This part joins a robot's boom to its shoulder bearing and carries the lever that tilts it. The datum is the shoulder's axis on the boom's side face: x along the boom, y up, z toward the column. The boom is 208 mm high, with bevels 34 high and 20 deep at both edges, and takes M10 screws and two 10 mm dowels. The bearing's inner ring has an 80 mm bore, ten M5 threads on a 97 mm circle and its face at z = 26; a 40 mm harness opening lies on the axis. A jack pulls or pushes with up to 10.6 kN on a 20 mm pin at (-231, 19), through an eye 30 wide that stands between z = 33 and 105. Its line, measured from x toward y, turns from 109° with the boom 30° down to 43° with the boom 30° up. A bolted plate, its seat at z = 105, holds the pin's outer end. Bumpers must meet a 70 mm round stop, 188 mm below the axis, at 31° of tilt either way. Forty a year.

A plate, a hub, a pin boss and a tall web, all at different heights, would make a weldment that warps. Sand-cast ductile iron gives them in one piece, with 1.5° of draft, and only the working faces are milled.

- **Boom side.** The plate is 24 thick. Lips reach round both bevels, five M10 screws clamp the boom, and two dowels place it.
- **Hub.** A spigot 4 high centres the bearing. A 60 hole passes the harness.
- **Lever.** The pin is held at both ends, in the boss and in the bolted plate, so it is not a cantilever. The plate stands on a web 26 × 112 and 81 high. Half the jack's force, 5.3 kN, bends that most with the boom 30° up, where it acts at 43° to x: 3.9 kN × 81 / 12,600 mm³ = 25 MPa across the 26, and 3.6 kN × 81 / 54,400 mm³ = 5 MPa along the 112, so 30 MPa at a corner. Near level it twists the web by about 15 MPa, since the pin stands 59 to one side. Ductile iron yields at 250 MPa or more, so stiffness sets its size.
- **Stops.** Two flats milled on the edge take the bumpers, each square to the stop when they meet.

The model, in CadQuery:

```python
"""Cradle."""

from math import acos, cos, radians, sin, tan
import cadquery as cq

TILT_HALF = 30
FIT = 0.04  # off the spigot that enters a bore
DRAFT = 1.5
PITCH = {2.5: 0.45, 3: 0.5, 4: 0.7, 5: 0.8, 6: 1, 8: 1.25, 10: 1.5, 12: 1.75, 16: 2}
CLEARANCE = {2.5: 2.9, 3: 3.4, 4: 4.5, 5: 5.5, 6: 6.6, 8: 9, 10: 11, 12: 13.5, 16: 17.5}
COUNTERBORE = {2.5: 5, 3: 6, 4: 8, 5: 10, 6: 11, 8: 15, 10: 18, 12: 20}


def polar(r, angle):
    return r * cos(radians(angle)), r * sin(radians(angle))


def outline(workplane, points):
    """A polygon from corners (x, y) or (x, y, radius)."""
    flat, bends = [cq.Vector(*p[:2]) for p in points], []
    for k, (corner, p) in enumerate(zip(flat, points)):
        r = p[2] if len(p) > 2 else 0
        if not r:
            bends.append([corner])
            continue
        a, b = (flat[k - 1] - corner).normalized(), (flat[(k + 1) % len(flat)] - corner).normalized()
        half = acos(max(a.dot(b), -1)) / 2
        bends.append([corner + a * (r / tan(half)), corner + (a + b).normalized() * (r / sin(half) - r), corner + b * (r / tan(half))])
    for k, bend in enumerate(bends):
        x, y = bend[0].x, bend[0].y
        workplane = workplane.lineTo(x, y) if k else workplane.moveTo(x, y)
        if len(bend) == 3:
            workplane = workplane.threePointArc((bend[1].x, bend[1].y), (bend[2].x, bend[2].y))
    return workplane.close()


def tap(body, plane, points, m, depth):
    """A blind thread, with its core drilled three pitches deeper."""
    return body.copyWorkplane(cq.Workplane(plane)).pushPoints(points).cboreHole(m - PITCH[m], m, depth, depth + 3 * PITCH[m])


STOP_SLEEVE_D = 70
STOP_BAR_AT = (0, -188)
CRADLE_T, CRADLE_HALF, CRADLE_BEVEL = 24, 104, (72, 6)
HUB_Z = 26
BEARING_BORE = 80
HUB_SCREWS = [polar(97 / 2, 360 * k / 10) for k in range(10)]
SHOULDER_HOLE = 60
BOOM_SCREWS, BOOM_DOWELS = [(134, -28), (139, -58), (-140, 8), (-140, -25), (-140, -58)], [(106, -52), (-108, -42)]
LEVER_PIN, PIN_D, PIN_BOSS_Z = (-231, 19), 20, 33
LEVER_Z = 105
LEVER_T = 15
LEVER_PIN_L = 100
LEVER_PIN_Z = LEVER_Z + LEVER_T - LEVER_PIN_L - 0.5
WEB_X, WEB_Y, WEB_W = -172, (-46, 66), 26
LEVER_SCREWS = [(WEB_X, y) for y in (-30, 10, 50)]
BUMPER_L = 54
BUMPER_T = 14
BUMPER_SCREWS = [(17, 0), (-17, 0)]


def bumper_seat(tilt, facing):
    """Where a bumper sits on the cradle's edge to meet the column's stop bar at this tilt."""
    turned = cq.Location((0, 0, 0), (0, 0, 1), -tilt) * cq.Location((*STOP_BAR_AT, 0))
    bar = cq.Vector(*turned.toTuple()[0])
    normal = cq.Vector(*polar(1, facing))
    origin = bar - normal * (STOP_SLEEVE_D / 2 + BUMPER_T) + cq.Vector(0, 0, CRADLE_T / 2)
    return cq.Plane(origin, normal.cross(cq.Vector(0, 0, 1)), normal)


BUMPER_SEATS = [bumper_seat(-TILT_HALF - 1, 238), bumper_seat(TILT_HALF + 1, -25)]
CRADLE_CORNERS = [(100, CRADLE_HALF, 4), (100, 54, 10), (151, -10, 170), (163, -110, 50), (149, -139, 4), (91, -102, 10), (-122, -CRADLE_HALF, 10), (-160, -186, 8),
                  (-205, -120, 30), (-212, -16, 20), (-264, -8, 26), (-264, 44, 26), (-204, 72, 10), (-200, CRADLE_HALF, 4)]
LIP = [(76, 0), (76, -2.5), (98, -15), (103.5, -15), (CRADLE_HALF, 0), (CRADLE_HALF - 1, 1), (76, 1)]  # embraces the boom's bevel


def cradle_casting():
    along = cq.Workplane("YZ").workplane(offset=-194)
    bevel = (
        cq.Workplane("YZ")
        .polyline([(CRADLE_BEVEL[0], CRADLE_T), (CRADLE_HALF, CRADLE_BEVEL[1]), (CRADLE_HALF + 5, CRADLE_T + 5), (CRADLE_BEVEL[0], CRADLE_T + 5)])
        .close()
        .extrude(300, both=True)
    )
    lip = along.polyline(LIP).close().extrude(288)
    far_lip = (
        cq.Workplane("YZ")
        .workplane(offset=-194)
        .polyline([(-y + 2, z) for y, z in LIP[3:6]] + [(-76, 1), (-76, -2.5), (-96, -14.4)])
        .close()
        .extrude(280)
    )

    flare = (LEVER_Z - CRADLE_T + 1) * tan(radians(DRAFT))
    x0, x1 = WEB_X - WEB_W / 2 - flare, WEB_X + WEB_W / 2 + flare
    y0, y1 = WEB_Y[0] - flare, WEB_Y[1] + flare
    web = outline(
        cq.Workplane("XY", origin=(0, 0, CRADLE_T - 1)), [(x0, y0, 8), (x1, y0, 8), (x1, y1, 8), (x0, y1, 8)]
    ).extrude(LEVER_Z - CRADLE_T + 1, taper=DRAFT)

    return (
        outline(cq.Workplane("XY"), CRADLE_CORNERS[::-1])
        .extrude(CRADLE_T, taper=DRAFT)
        .cut(bevel)
        .union(lip)
        .union(far_lip)
        .union(web)
        .edges(cq.selectors.BoxSelector((x0 - 1, y0 - 1, CRADLE_T - 0.1), (x1 + 1, y1 + 1, CRADLE_T + 0.1)))
        .fillet(3)
        .union(cq.Workplane(obj=cq.Solid.makeCone(22, 21, PIN_BOSS_Z - CRADLE_T, cq.Vector(*LEVER_PIN, CRADLE_T))))
        .union(cq.Workplane(obj=cq.Solid.makeCone(57, 56, HUB_Z + 4 - CRADLE_T, cq.Vector(0, 0, CRADLE_T))))
        .cut(cq.Workplane(obj=cq.Solid.makeCone(SHOULDER_HOLE / 2, SHOULDER_HOLE / 2 + 1, HUB_Z + 4)))
    )


def make_cradle():
    bearing = cq.Workplane("XY", origin=(0, 0, HUB_Z)).circle(60).circle((BEARING_BORE - FIT) / 2).extrude(5)
    dowels = cq.Workplane("XY").pushPoints(BOOM_DOWELS).circle(5).extrude(16)
    underside = cq.Plane((0, 0, 0), (1, 0, 0), (0, 0, -1))
    cradle = (
        cradle_casting()
        .cut(bearing)
        .copyWorkplane(cq.Workplane(underside))
        .pushPoints(HUB_SCREWS)
        .cboreHole(CLEARANCE[5], COUNTERBORE[5], 6, HUB_Z)
        .copyWorkplane(cq.Workplane("XY", origin=(0, 0, CRADLE_T)))
        .pushPoints(BOOM_SCREWS)
        .cboreHole(CLEARANCE[10], COUNTERBORE[10], 11, CRADLE_T)
        .cut(dowels)
        # A seat with a lead-in.
        .copyWorkplane(cq.Workplane("XY", origin=(0, 0, PIN_BOSS_Z)))
        .pushPoints([LEVER_PIN])
        .cskHole(PIN_D, PIN_D + 1, 90, PIN_BOSS_Z - LEVER_PIN_Z + 0.5)
    )
    cradle = tap(cradle, cq.Plane((0, 0, LEVER_Z), (1, 0, 0), (0, 0, 1)), LEVER_SCREWS, 10, 22)
    for seat in BUMPER_SEATS:
        floor = cq.Plane((seat.origin.x, seat.origin.y, 0), seat.xDir, (0, 0, 1))
        half = BUMPER_L / 2 + 10
        pocket = outline(cq.Workplane(floor), [(-half, 0, 10), (half, 0, 10), (half, 11), (-half, 11)]).extrude(CRADLE_T)
        cradle = tap(cradle.cut(pocket), seat, BUMPER_SCREWS, 5, 11)
    return cradle


result = make_cradle()
```
